An aluminium lever turns a valve stem with up to 51 N m. By estimate the corners of the drive reach about 170 MPa, and the lever's alloy yields at 160, so a separate socket goes between the two.

The stem's end is a square of 13.95 mm whose corners are cut off by the 17.95 mm round. It stands 19.5 mm high above a shoulder, on which the socket sits. A washer, 20 mm across, presses on the top of stem and socket together.

Outside, the lever's hub is cast round the socket. The hub is 35 mm across for the lower 16 mm and 32 mm above that. The socket must neither turn in the hub nor let the lever be pulled up off it. 6,000 a year.

Steel takes the corner stress that the aluminium can't. The shape is the same all the way up except for one step, so it can be pressed from powder and sintered, with the square hole formed by a core rod and no broaching.

The hole is 14 mm square, 0.05 mm over the stem, with 1.5 mm corner radii that clear the stem's cut corners. Length is 19.5 mm, level with the stem's end, so the washer bears on both.

The outside is 27 mm, which leaves the hub more than 2 mm of aluminium all round. Four half-round flutes, 5 mm across, fill with aluminium and stop the socket turning. They lie opposite the flats, where 4 mm of steel remains behind them. They run only 16 mm up from the foot. Their closed ends catch the aluminium if someone pulls the lever upward.

The model, in FreeCAD:

```python
"""Lever insert."""

import math

import FreeCAD as App
import Part
from FreeCAD import Vector

SQUARE = 14
SQUARE_CORNER = 1.5
SHOULDER, STEM_PROUD = -0.5, 19  # the square's ends; z = 0 is the face of the valve's top flange, 0.5 mm above the stem's shoulder
INSERT_D, INSERT_L, FLUTE_D, FLUTE_L = 27, STEM_PROUD - SHOULDER, 5, 16  # steel socket, cast into the hub


def insert_blank():
    """The steel socket's outside: four blind flutes lock it in the hub."""
    blank = Part.makeCylinder(INSERT_D / 2, INSERT_L, Vector(0, 0, SHOULDER))
    flutes = []
    for i in range(4):
        a = math.radians(90 * i)
        base = Vector(INSERT_D / 2 * math.cos(a), INSERT_D / 2 * math.sin(a), SHOULDER)
        flutes.append(Part.makeCylinder(FLUTE_D / 2, FLUTE_L, base))
    return blank.cut(flutes)


square = Part.makeBox(SQUARE, SQUARE, INSERT_L, Vector(-SQUARE / 2, -SQUARE / 2, SHOULDER))
corners = [e for e in square.Edges if e.BoundBox.ZLength > INSERT_L / 2]
square = square.makeFillet(SQUARE_CORNER, corners)

result = insert_blank().cut(square)
Part.show(result)
```
